A mower's deck hangs on four cranks, and each crank swings on a fixed pivot that stands out from the frame. Datum: the face of the frame's mounting pad.
- The crank's bush has a 12 mm bore and is 9 mm long with its flange. It runs beyond a shoulder 42 mm from the pad, with 0.8 mm of end play on each side.
- An M8 screw passes through pad and pivot, and clamps a washer on the far end with 13 kN.
- The crank swings through 37 degrees, slowly.
- Radial load at the bush: 1,050 N, in the worst direction. It combines half of a 1,500 N actuator's push, the deck's reaction and the tilting force of the link that the actuator pushes.
- Wet grass, dust, no greasing.
- Four in each machine, 1,200 a year.

The load acts 47 mm out from the pad, so the base must not rock: 1,050 N × 47.3 mm is 50 N m. With a 30 mm collar, the 13 kN clamp just keeps the joint closed, up to about 51 N m. A 20 mm collar would start to open at 37 N m.

Beyond the 42 mm collar, the journal is 11.95 mm in diameter, for a running fit in the bush. It is 10.6 mm long: 9 for the bush and 1.6 of play. The washer clamps on its end, so the crank stays free.

The clamp force also decides the material. At the chamfered end only 39 mm² is left around the 8.4 mm bore, and 13 kN presses on it with about 335 MPa. Mild steel would yield, so I use 42CrMo4.

All surfaces are round and share one axis, so the post is turned from bar in two set-ups. Zinc plating protects it from wet grass.

CAD program (CadQuery, mm):

```python
"""Pivot post. z = 0 is the shoulder; the pad's face lies at z = -42, and +z points away from it."""

import cadquery as cq

THICK = 8
BOLT_FIT = 8.4  # close hole for the M8 pivot bolts
LINER_ID = 12
LINER_WALL = 1
JOURNAL_D, END_PLAY = LINER_ID - 0.05, 0.8
JOURNAL_L = THICK + LINER_WALL + 2 * END_PLAY
POST_D = 30
POST_L = 42
PIVOT_POST = BOLT_FIT, JOURNAL_D, JOURNAL_L, POST_D, POST_L


def sleeve(hole, journal_d, journal_l, collar_d, collar_l):
    """A bored collar below z = 0 with a journal above it."""
    piece = cq.Workplane("XY").circle(collar_d / 2).extrude(-collar_l)
    if journal_l:
        piece = piece.union(cq.Workplane("XY").circle(journal_d / 2).extrude(journal_l))
    piece = piece.faces("<Z or >Z").edges().chamfer(0.5)
    return piece.faces(">Z").workplane().hole(hole)


result = sleeve(*PIVOT_POST)
```
